The tank of an orchard sprayer holds 379 litres of spray liquid and stands in a tray whose lips leave 1,084 mm across and 734 mm fore and aft. From the middle of its floor, an outlet fitting for a 27 mm hole sits at the centre, over a 230 mm opening in the tray, and a stirring jet with the same hole 430 mm to the right and 190 mm forward; two 40 mm wide bands cross the top from side to side, 235 mm behind and 275 mm ahead of the centre, and pull it down. A screw lid comes with a 330 mm ring, a 288 mm spigot and twelve screws on a 314 mm circle, a G1/8 vent fitting goes into the top, and 120 tanks a year must stand chemicals, sun and sloshing.

A large, closed, chemical-proof vessel at 120 a year points to rotational moulding in HDPE. Its mould is cheap next to a blow mould, and there are no seams to leak.

The body is 1,070 × 730 × 565 mm with a 7 mm wall and holds about 395 litres. The top shoulders have a 190 mm radius, so the bands lie on them and press evenly. Each end wall has a panel sunk by 16 mm, which stiffens the flat against sloshing. Its sloping sides let the mould halves draw off to front and rear.

A sump 45 mm deep round the outlet passes through the tray's opening and lets the tank run nearly empty. The filling neck is a flat seat 350 mm across, raised 16 mm and set 70 mm right of centre; its foot fits between the bands. Mouth, port holes, vent thread and screw holes are cut after moulding, as the process can't hold them.

The tray sets the width. Rotational moulding holds a width to about 1%, here 11 mm. A body 1,080 mm wide would leave only 4 mm between the lips, and at the upper end it would be up to 7 mm too wide to go down between them. At 1,070 mm it comes out at 1,081 mm at most. Fore and aft, 730 mm fits: the end lips rise only 36 mm above the tray's floor, and at that height the 60 mm rounding of the ends leaves the body 720 mm long, or 727 mm at most.

The volume sets the height. 1% off every dimension takes 3% off the volume, so at 550 mm high a tank at the lower end would hold about 373 litres, short of the 379. At 565 mm it holds 383 litres even there. The bands are made for 550 mm, so their designer is asked for legs 15 mm longer.

The model, in CadQuery:

```python
"""Tank."""

import math
import cadquery as cq

# Moulded 1% over, the tank still goes into its tray; 1% under, it still holds 379 litres
TANK_W, TANK_L, TANK_H, TANK_WALL, TANK_Y = 1070, 730, 565, 7, 515
TANK_SHOULDER, TANK_BILGE, TANK_EDGE = 190, 60, 60
PANEL_W, PANEL_ZS, PANEL_DEPTH, STEP_EDGES = 490, (75, 486), 16, (20, 12)
NECK_X = 70
NECK_D = 350
NECK_H = 16
MOUTH_D = 289
RING_PCD = 314
PORT_X, RETURN_Y, PORT_D, SUMP_D, SUMP_H, VENT_AT = 430, 705, 27, 110, 45, (300, 230)
VENT_D = 9.73
RING_SCREW_D = 2.7
TANK_PORTS = {"Outlet bulkhead": (0, 0, -SUMP_H), "Agitator jet": (PORT_X, RETURN_Y - TANK_Y, 0)}


def tank_body(inset):
    """The tank's outside, or with an inset the room in it. The origin is the middle of the floor that it stands on."""
    mitre = inset * math.tan(math.radians(22.5))
    body = (
        cq.Workplane("XY", origin=(0, 0, TANK_H / 2))
        .box(TANK_W - 2 * inset, TANK_L - 2 * inset, TANK_H - 2 * inset)
        .edges("|Y and >Z").fillet(TANK_SHOULDER - inset)
        .edges("|Y and <Z").fillet(TANK_BILGE + 10 - inset)
        .faces("|Y").edges().fillet(TANK_EDGE - inset)
    )

    for x, wall, out, d, height in ((NECK_X, TANK_H, 1, NECK_D, NECK_H), (0, 0, -1, SUMP_D, SUMP_H)):  # filling neck and sump
        r, top, root = d / 2 - mitre, wall + out * (height - inset), wall - out * inset
        skirt = r + height + 15
        profile = (
            cq.Sketch()
            .polygon([(0, top), (r, top), (r + height, root), (skirt, root),
                      (skirt, root - 5 * out), (0, root - 5 * out), (0, top)])
            .vertices(cq.selectors.NearestToPointSelector((r, top, 0)))
            .fillet(STEP_EDGES[0] - inset)
            .reset()
            .vertices(cq.selectors.NearestToPointSelector((r + height, root, 0)))
            .fillet(STEP_EDGES[1] + inset)
            .reset()
        )
        body = body.union(
            cq.Workplane("XZ", origin=(x, 0, 0)).placeSketch(profile).revolve(360, (0, 0, 0), (0, 1, 0))
        )

    panel_h = PANEL_ZS[1] - PANEL_ZS[0]
    rim = (
        cq.Sketch()
        .rect(PANEL_W + 2 * mitre, panel_h + 2 * mitre)
        .vertices().fillet(30 + PANEL_DEPTH + mitre).reset()
    )
    floor = (
        cq.Sketch()
        .rect(PANEL_W - 2 * PANEL_DEPTH + 2 * mitre, panel_h - 2 * PANEL_DEPTH + 2 * mitre)
        .vertices().fillet(30 + mitre).reset()
    )
    for end in (-1, 1):  # a sunk panel stiffens each end wall
        body = body.cut(
            cq.Workplane("XZ", origin=(0, end * (TANK_L / 2 - inset), sum(PANEL_ZS) / 2))
            .placeSketch(rim, floor.moved(cq.Location(cq.Vector(0, 0, end * PANEL_DEPTH))))
            .loft(ruled=True)
        )
    rim_edges = [
        edge
        for face in body.faces("<Y or >Y").vals()
        for wire in face.innerWires()
        for edge in wire.Edges()
    ]
    body = body.newObject(rim_edges).fillet(STEP_EDGES[0] - inset)
    floor_edges = [
        edge
        for face in body.faces("|Y").vals()
        if not face.innerWires()
        for edge in face.Edges()
    ]
    return body.newObject(floor_edges).fillet(STEP_EDGES[1] + inset)


outside, room = tank_body(0), tank_body(TANK_WALL)
tank = outside.cut(room)
tank = tank.cut(
    cq.Workplane("XY", origin=(NECK_X, 0, TANK_H - 20)).circle(MOUTH_D / 2).extrude(20 + 2 * NECK_H)
)
for x, y, z in TANK_PORTS.values():
    tank = tank.cut(
        cq.Workplane("XY", origin=(x, y, z - 1)).circle(PORT_D / 2).extrude(TANK_WALL + 4)
    )
tank = tank.cut(
    cq.Workplane("XY", origin=(*VENT_AT, TANK_H + 1)).circle(VENT_D / 2).extrude(-(TANK_WALL + 2))
)
tank = tank.cut(
    cq.Workplane("XY", origin=(NECK_X, 0, TANK_H + NECK_H + 1))
    .polarArray(RING_PCD / 2, 0, 360, 12)
    .circle(RING_SCREW_D / 2)
    .extrude(-(TANK_WALL + 4))
)

result = tank
```
